- Job: hollow motor shaft that drives a strain wave gear in a robot joint.
- Positions run from its front end.
- Gear cam: bolts to the front end through four M3 clearance holes on a 32 mm circle; its 39.94 mm register is 3.5 mm deep.
- Shaft seal for 40 mm: 4 to 8 mm.
- Bearings: 40 × 52 × 7 from 9 mm; 30 × 42 × 7 from 51 mm.
- Motor rotor: 40 mm bore, 19 to 48 mm, bonded.
- Brake disc: 29.56 mm hole with flats 28.06 mm apart, within 60.5 to 75.5 mm.
- Encoder ring: 28 mm bore, from 76 mm.
- Inside: a 17 mm tube turns slowly. It needs a 23 × 3 mm seal at the front and a bearing of 23 mm outside from 66.1 to 70.1 mm. A 22 mm hub on it fills the rear end from 71.1 mm, and carries a 34 mm encoder disc whose front face is at 79.1 mm; the shaft must end short of it.
- 3,000 rpm; 2.25 N m peak.
- 900 a year.

Everything here sits on one axis, so the shaft is turned from C45 bar, 78.6 mm long.

A 42.6 mm collar between front bearing and rotor stops both. The bearing comes on from the front and the rotor from the rear.

At 3,000 rpm the shaft seal's lip runs at π × 0.04 × 50 = 6.3 m/s. Its track is therefore induction hardened and ground. At 39.9 mm it lets the 40 mm bearing pass without scratching it. Track and both journals are ground in one set-up, so they run true to each other.

The bore is 20 mm, 1.5 mm clear of the tube all round. It opens to 23.5 mm at the rear, where the inner bearing enters and the hub needs room; 2.2 mm of wall remains under the encoder ring.

Two milled flats, 28 mm apart, drive the brake disc. Four M3 threads in the front face hold the cam.

The model, in FreeCAD:

```python
"""Large input shaft. z runs from the joint's turning seam toward the shaft's rear; the shaft's front end is at z = 33.5."""

import FreeCAD as App
import Part
from FreeCAD import Vector

SLIP = 0.04  # pilots
TIGHT = 0.01  # bearing journals, k5
RETAINED = 0.02  # a bearing's seat that is filled with retaining compound
LEAD = 0.5  # lead-in chamfer
EDGE = 0.3
PITCH = {3: 0.5}
SPIGOT = 1.5  # centring steps inside the module
SEAL_WIDTH, TUBE_SEAL_WIDTH = 4, 3
RING_HEIGHT = 2
RING_GAP = 1.4
HUB_GRIP, HUB_WEB, HUB_CLEAR, ENCODER_SHIM = 6, 1.5, 1, 0.5  # the output encoder's hub on the wire tube, and the shim that sets its air gap
CAM_ANGLES = range(45, 360, 90)

small_screw = 3
tube_seal_d, tail_bearing = 23, (17, 23, 4)
outer_top = 28
spline_t, cam_t, cam_web, cam_circle = 10, 8, 4.5, 32
front_bearing, rear_bearing = (40, 52, 7), (30, 42, 7)
rear_wall, shaft_bore = 9.5, 20
stack, winding, rotor_bore = 25, 4, 40
brake_length = 15
standoff = 22

# the stack, from the seam to the cap
inner_top = outer_top + 1
spline_top = inner_top + spline_t
cam_top = spline_top - 2
cam_z = cam_top - cam_t
shaft_z = cam_z + cam_web
seal_z = spline_top - SPIGOT
front_bearing_z = seal_z + SEAL_WIDTH + 1
plate_end = front_bearing_z + front_bearing[2]
stack_z = plate_end + 1 + winding
stack_top = stack_z + stack
rear_bearing_z = stack_top + winding + 1
spring_z = rear_bearing_z + rear_bearing[2]
brake_z = rear_bearing_z + rear_wall
brake_top = brake_z + brake_length
brake_seat = rear_bearing[0] - 0.5
ring_seat = rear_bearing[0] - 2  # also across the brake's two flats
ring_z = brake_top + 0.5
board_z = brake_z + standoff
disc_top = board_z - RING_GAP
disc_z = disc_top - RING_HEIGHT
shaft_top = shim_z = disc_z - ENCODER_SHIM
tube_top = shim_z - HUB_WEB
encoder_hub_z = tube_top - HUB_GRIP
tail_bearing_top = encoder_hub_z - HUB_CLEAR
tail_bearing_z = tail_bearing_top - tail_bearing[2]
seal_track = front_bearing[0] - 0.1  # the front bearing passes over it untouched


def corners(steps):
    """Points round a half section that is given as (diameter, z) or (diameter, z, chamfer)."""
    spots, out = [Vector(step[0] / 2, 0, step[1]) for step in steps], []
    for k, (here, step) in enumerate(zip(spots, steps)):
        if len(step) > 2:
            for other in (spots[k - 1], spots[(k + 1) % len(spots)]):
                out.append(here + (other - here).normalize() * step[2])
        else:
            out.append(here)
    return out


def turned(steps):
    points = corners(steps)
    face = Part.Face(Part.makePolygon(points + points[:1]))
    return face.revolve(Vector(0, 0, 0), Vector(0, 0, 1), 360)


def tapped(screw, length):
    """A tapped hole's body, with its mouth at the origin and its tip up."""
    depth = length + 3 * PITCH[screw]
    drill = screw - PITCH[screw]
    return turned([(0, 0), (screw, 0), (screw, length), (drill, length), (drill, depth), (0, depth + 0.3 * drill)])


front, rear, rotor, collar = front_bearing[0] + TIGHT, rear_bearing[0] + TIGHT, rotor_bore - SLIP, front_bearing[0] + 2.6
tail, seal, journal_z = tail_bearing[1] + RETAINED, shaft_z + TUBE_SEAL_WIDTH, front_bearing_z - LEAD
mouth = tail_bearing[1] + LEAD  # round the encoder hub

part = turned([
    (shaft_bore, seal), (tube_seal_d, seal), (tube_seal_d, shaft_z, EDGE), (seal_track, shaft_z, LEAD), (seal_track, journal_z), (front, journal_z),
    (front, plate_end), (collar, plate_end), (collar, stack_z - 2), (rotor, stack_z - 2),
    (rotor, stack_top + 2, LEAD), (rear + 2.6, stack_top + 2), (rear + 2.6, rear_bearing_z), (rear, rear_bearing_z), (rear, spring_z), (brake_seat, spring_z + 1),
    (brake_seat, ring_z), (ring_seat - SLIP, ring_z), (ring_seat - SLIP, shaft_top, EDGE), (mouth, shaft_top, EDGE),
    (mouth, tail_bearing_top + LEAD), (tail, tail_bearing_top), (tail, tail_bearing_z), (shaft_bore, tail_bearing_z)])

# two flats drive the brake disc
for x in (ring_seat / 2, -ring_seat / 2 - 4):
    part = part.cut(Part.makeBox(4, brake_seat, ring_z - brake_z, Vector(x, -brake_seat / 2, brake_z)))

cam_hole = tapped(small_screw, 6.5).translated(Vector(cam_circle / 2, 0, shaft_z))
for a in CAM_ANGLES:
    part = part.cut(cam_hole.rotated(Vector(0, 0, 0), Vector(0, 0, 1), a))

result = part
Part.show(result)
```
